Round the heated plate of a PCR instrument's lid, an enclosure has to keep room light and draughts from the tubes while their fluorescence is read, without taking any of the force that the plate's springs put on the caps. It hangs from the flat underside of the lid's steel carrier, which has M3 threads at 72 × 64 mm about the lid's centre and stops 20 mm above the drawer's deck; there a soft foam ring, 93 × 55 mm outside, 4 mm wide and 5 mm thick, is to be squeezed by 1.5 mm. The plate, 83 × 45 × 4 mm and at 105 °C, has its lower face 16 mm below the carrier and rises up to 5 mm, its leads leave at the rear, 23 mm right of centre and 5 to 11 mm below the carrier, the next lid is 98 mm away, and 3,600 pieces are needed a year.

Hung from the carrier, the skirt loads its foam through the lid's drive and leaves the springs' force to the caps. Its height follows from the deck: 20 mm less 3.5 mm of squeezed foam is 16.5 mm.

It is moulded, which suits 3,600 a year, in black PBT with 30% glass, which stays stiff beside a plate at 105 °C and keeps light out. The walls are 2 mm thick with 1° of draft. At the bottom they turn inward to a rim about 4.2 mm wide, because a 2 mm wall alone would give the 4 mm foam too little to stick to. The rim's opening is 85 × 47 mm, so the plate moves through it with 1 mm all round.

The screws go through lugs outside the walls, where a driver reaches them from below. A notch 12 mm wide and 12.5 mm deep lets the leads out over their whole travel. It is open at the top, like the skirt itself, so the mould needs no slide.

CAD program (CadQuery, mm):

```python
"""Lid skirt. It hangs from the carrier round the plate, so that its seal takes nothing from the springs."""

import cadquery as cq

SHUT_OFF = 3  # lean of the faces on which a mould's halves meet
SPREADER_TOP = 200
PELTIER = (40, 40, 3.5)
PAD_T = 0.25
BLOCK_Z = SPREADER_TOP + PELTIER[2] + 2 * PAD_T
TUBE_L = 21.5  # the standard tube of 21 with its cap; the lid takes 21 to 22.5
COVER_TOP = 219.5
CAPS = BLOCK_Z + 2 + TUBE_L
LIFT = 10.5
PRESS = 4
SKIRT, SKIRT_R, SKIRT_WALL, SKIRT_LUGS = (94, 56), 5.5, 2, (72, 64)
SPONGE_T = 5
SPONGE_SQUEEZE = 1.5
LID_PLATE = (83, 45, 4)
SHOULDER = 16
CARRIER_T = 4
PLATE_Z = CAPS + LIFT
CARRIER_TOP = PLATE_Z + LID_PLATE[2] + SHOULDER
SKIRT_H = CARRIER_TOP - CARRIER_T - (COVER_TOP + LIFT + PRESS + SPONGE_T - SPONGE_SQUEEZE)


def rounded(wide, long, r):
    return cq.Sketch().rect(wide, long).vertices().fillet(r)


def drafted(origin, size, r, height, taper=1):
    """A rounded block that narrows from origin downward."""
    plane = cq.Plane(origin=origin, xDir=(1, 0, 0), normal=(0, 0, -1))
    return cq.Workplane(plane).placeSketch(rounded(*size, r)).extrude(height, taper=taper)


def skirt_room():
    room = drafted((0, 0, 0), [v - 2 * SKIRT_WALL for v in SKIRT], SKIRT_R - SKIRT_WALL, SKIRT_H - SKIRT_WALL)
    leads = drafted((23, SKIRT[1] / 2, 0), (12, 10), 1, SKIRT_H - 4, SHUT_OFF)  # way for the heater's leads
    return room.union(leads)


lugs = (
    cq.Workplane("XY")
    .pushPoints([(-SKIRT_LUGS[0] / 2, 0), (SKIRT_LUGS[0] / 2, 0)])
    .placeSketch(rounded(9, SKIRT_LUGS[1] + 9, 4))
    .extrude(-SKIRT_WALL)
)
window = cq.Workplane("XY").placeSketch(rounded(LID_PLATE[0] + 2, LID_PLATE[1] + 2, 1)).extrude(-SKIRT_H)
screws = (
    cq.Workplane("XY")
    .rect(*SKIRT_LUGS, forConstruction=True)
    .vertices()
    .circle(3.4 / 2)
    .extrude(-SKIRT_WALL)
)

skirt = (
    drafted((0, 0, 0), SKIRT, SKIRT_R, SKIRT_H)
    .union(lugs)
    .cut(skirt_room())
    .cut(window)
    .cut(screws)
)

result = skirt
```
